Design the top of a hand-sized control box for outdoor video equipment. Datum: middle of the front edge, x right, y back, z up from the top face.
- It meets the base at z -14: 90 x 150 mm outside, 5 mm corners, 2.5 mm walls.
- The base has posts at (±38, 7) and (±38, 143), each with a 3.4 mm hole for a screw from below and a seat 5.9 mm wide, 1.5 mm deep.
- A keypad, 79.4 x 139.4 x 1 mm, is stuck on top and should lie flush. Its flat tail, 12 mm wide, goes inside at (0, 66).
- M12 controls at (-22, 24), (-22, 128) and (2, 118), and an M16 socket at (22, 128), are held by nuts inside.
- Rain and knocks, -10 to 50 °C.
- Simple moulds for small parts are affordable. 300 a year.

Walls, posts and a recessed face in one piece make this a moulding, and at this size the mould is small: it opens straight, with no slides. ABS takes the knocks.

The top is sunk 1 mm over 80 x 140 mm so that the keypad lies flush, and 2.5 mm of plastic remains under it, the same as the walls. The outside walls have 1 degree of draft. Inside, the walls meet the top in a 1.25 mm radius.

Four posts, cored for 2.9 mm tapping screws, reach 1.5 mm past the joint. Their 5.6 mm tips drop into the base's seats and line the halves up before the screws go in. The screws come from below, so the top has no screw heads.

Three 12.4 mm holes and one of 16.4 mm clear the controls' threads. An 18 x 3 mm slot passes the keypad's tail. Shallow flutes run down both ends of the long sides.

Silicone seals the joint and the round holes. Dry, both would let rain in: the cover meets the base face to face, with neither lip nor gasket, and the holes are 0.4 mm wider than the threads in them. A gasket would need an even squeeze, which screws 136 mm apart along the sides don't give; silicone sticks instead. Just before the box is closed, a 1 mm bead of the neutral-cure kind, which doesn't corrode the electronics, goes all round the 2.5 mm joint face. It is enough to fill a gap of 0.3 mm over the face's whole width. The controls and the socket get the same under their flanges, and the four screws under their heads, because their holes open inside the bead. For a repair the bead is cut, and a new one laid.

CAD program (FreeCAD, mm):

```python
"""Control cover. Silicone seals its joint with the base, and the controls and socket under their flanges."""

import math
import FreeCAD as App
import Part
from FreeCAD import Vector

SHELL_WALL = 2.5
DRAFT = 1
CORE_DRAFT = 0.6
BOSS_TIP = 5.6
PILOT_D = 2.4
SPIGOT_H = 1.5
INSIDE_R = SHELL_WALL / 2
PANEL_HOLE = 12.4
FASCIA_T = 1
CONTROL = (90, 150, 80)
CONTROL_SPLIT = -14
CONTROL_R = 5
DIMMER_AT, SELECTOR_AT, VIDEO_AT, LINK_AT = (-22, 24), (-22, 128), (2, 118), (22, 128)
FLUTES, FLUTE_PITCH, FLUTE_FIRST, FLUTE_L, FLUTE_D, FLUTE_DEPTH = 8, 5, 12.5, 7, 3, 0.7  # at both ends of the cover's long sides
KEY_TAIL, KEY_TAIL_SLOT = (0, 66), (18, 3)  # for the keypad's flat tail, 12 wide
CONTROL_SCREWS = [(x, y) for x in (-38, 38) for y in (7, 143)]
Z = Vector(0, 0, 1)


def outline(paths):
    """A closed wire; two points make a line and three an arc."""
    edges = []
    for points in paths:
        points = [Vector(*p) for p in points]
        curve = Part.LineSegment(*points) if len(points) == 2 else Part.Arc(*points)
        edges.append(curve.toShape())
    return Part.Wire(edges)


def rounded(xs, ys, radius, z=0):
    (x0, x1), (y0, y1), r = xs, ys, radius
    k = r * (1 - math.sqrt(0.5))
    return outline([
        [(x0 + r, y0, z), (x1 - r, y0, z)],
        [(x1 - r, y0, z), (x1 - k, y0 + k, z), (x1, y0 + r, z)],
        [(x1, y0 + r, z), (x1, y1 - r, z)],
        [(x1, y1 - r, z), (x1 - k, y1 - k, z), (x1 - r, y1, z)],
        [(x1 - r, y1, z), (x0 + r, y1, z)],
        [(x0 + r, y1, z), (x0 + k, y1 - k, z), (x0, y1 - r, z)],
        [(x0, y1 - r, z), (x0, y0 + r, z)],
        [(x0, y0 + r, z), (x0 + k, y0 + k, z), (x0 + r, y0, z)],
    ])


def about(centre, size):
    return centre - size / 2, centre + size / 2


def drill(origin, way, d, depth):
    return Part.makeCylinder(d / 2, depth, origin, way)


def cone(origin, way, d, length):
    """A moulded post or well, d across at its root."""
    return Part.makeCone(d / 2, d / 2 - length * math.tan(math.radians(CORE_DRAFT)), length, origin, way)


def boss(part, root, way, length):
    """A moulded boss for a tapping screw, cored to its root."""
    part = part.fuse(cone(root, way, BOSS_TIP + 2 * length * math.tan(math.radians(CORE_DRAFT)), length))
    return part.cut(cone(root + way * length, -way, PILOT_D, length))


def control_outline(inset, z):
    return rounded(about(0, CONTROL[0] - 2 * inset), (inset, CONTROL[1] - inset), CONTROL_R - inset, z)


def control_block(inset, top, radius):
    """The drafted block from the split up to top, its top edges rounded."""
    lean = (top - CONTROL_SPLIT) * math.tan(math.radians(DRAFT))
    block = Part.makeLoft([control_outline(inset, CONTROL_SPLIT), control_outline(inset + lean, top)], True, True)
    return block.makeFillet(radius, [e for e in block.Edges if e.CenterOfMass.z > top - 0.01])


def control_holes():
    return [(*p, PANEL_HOLE) for p in (DIMMER_AT, SELECTOR_AT, VIDEO_AT)] + [(*LINK_AT, 16.4)]


def control_cover_room():
    return control_block(SHELL_WALL, -SHELL_WALL - FASCIA_T, INSIDE_R)


inner = -SHELL_WALL - FASCIA_T
part = control_block(0, 0, 2.5)
part = part.cut(control_cover_room())
flutes = [FLUTE_FIRST + k * FLUTE_PITCH for k in range(FLUTES)]
part = part.cut([cone(Vector(x, y, 0), -Z, FLUTE_D, FLUTE_L) for x in about(0, CONTROL[0] + FLUTE_D - 2 * FLUTE_DEPTH) for y in flutes + [CONTROL[1] - y for y in flutes]])
fascia = Part.Face(rounded(about(0, CONTROL[0] - 10), (5, CONTROL[1] - 5), 3))
part = part.cut(fascia.extrude(-Z * FASCIA_T))
for x, y in CONTROL_SCREWS:
    part = boss(part, Vector(x, y, inner), -Z, inner - CONTROL_SPLIT + SPIGOT_H)
for x, y, d in control_holes():
    part = part.cut(drill(Vector(x, y, 0), -Z, d, 5))

x, y = KEY_TAIL
r = KEY_TAIL_SLOT[1] / 2
end = KEY_TAIL_SLOT[0] / 2
slot = outline([
    [(x - end + r, y - r, 0), (x + end - r, y - r, 0)],
    [(x + end - r, y - r, 0), (x + end, y, 0), (x + end - r, y + r, 0)],
    [(x + end - r, y + r, 0), (x - end + r, y + r, 0)],
    [(x - end + r, y + r, 0), (x - end, y, 0), (x - end + r, y - r, 0)],
])
part = part.cut(Part.Face(slot).extrude(Vector(0, 0, inner - 1)))

result = part.removeSplitter()
Part.show(result)
```
